The moving iron of a breaker's trip magnet:

- It slides in a plastic bore of 5.56 mm that widens to 5.9 toward the top. The bore's floor is its rest.
- The fixed core's lower end is 14.2 mm above that floor. At least 4 mm of stroke is needed to trip the latch and strike the contact arm.
- The lower yoke leg surrounds the bore from 0.6 to 2.1 mm above the floor; the flux enters there.
- It carries a 2 mm push rod upward on its axis. The rod must not work loose under repeated blows.
- A return spring of 3.8 mm outside and 2.8 mm inside diameter stands on its top with 6.6 N at rest and 12 N at full stroke.
- 400,000 a year.

It must carry flux and take blows, so it is soft low-carbon steel. A plain slug with one blind hole suits cold heading, and zinc keeps it from rusting in the bore.

The diameter is 5.4 mm, which leaves 0.16 mm of play at the tightest part of the bore. A wider air gap round it would only waste pull.

The length is 10 mm. From the floor to the core there are 14.2, so the stroke is 4.2. At rest the slug passes right through the lower yoke leg, where the flux enters.

The rod's hole is 5 mm deep and 1.98 mm wide, an interference of 0.02 before knurling. It leaves a wall of 1.7 mm round the rod and a flat ring for the spring. Outer edges are rounded by 0.3 mm so that they do not scrape the plastic.

CAD program (build123d, mm):

```python
"""Plunger."""

from build123d import *

KNURL_PRESS = 0.02
PLUNGER_D = 5.4
PLUNGER_L = 10
ROD_D = 2


def outline(corners, mode=Mode.ADD):
    """A polygon; a third number rounds that corner."""
    face = Face(Wire.make_polygon([corner[:2] for corner in corners]))
    for x, y, *radius in corners:
        if radius and radius[0]:
            face = face.fillet_2d(radius[0], [face.vertices().sort_by_distance((x, y))[0]])
    add(face if face.normal_at().Z > 0 else -face, mode=mode)


PLUNGER = [(0, 0), (PLUNGER_D / 2, 0, 0.3), (PLUNGER_D / 2, PLUNGER_L, 0.3), ((ROD_D - KNURL_PRESS) / 2, PLUNGER_L), ((ROD_D - KNURL_PRESS) / 2, PLUNGER_L / 2), (0, PLUNGER_L / 2)]
profile = PLUNGER

with BuildPart() as piece:
    with BuildSketch(Plane.XZ):
        outline(profile)
    revolve(axis=Axis.Z)

result = piece.part
```
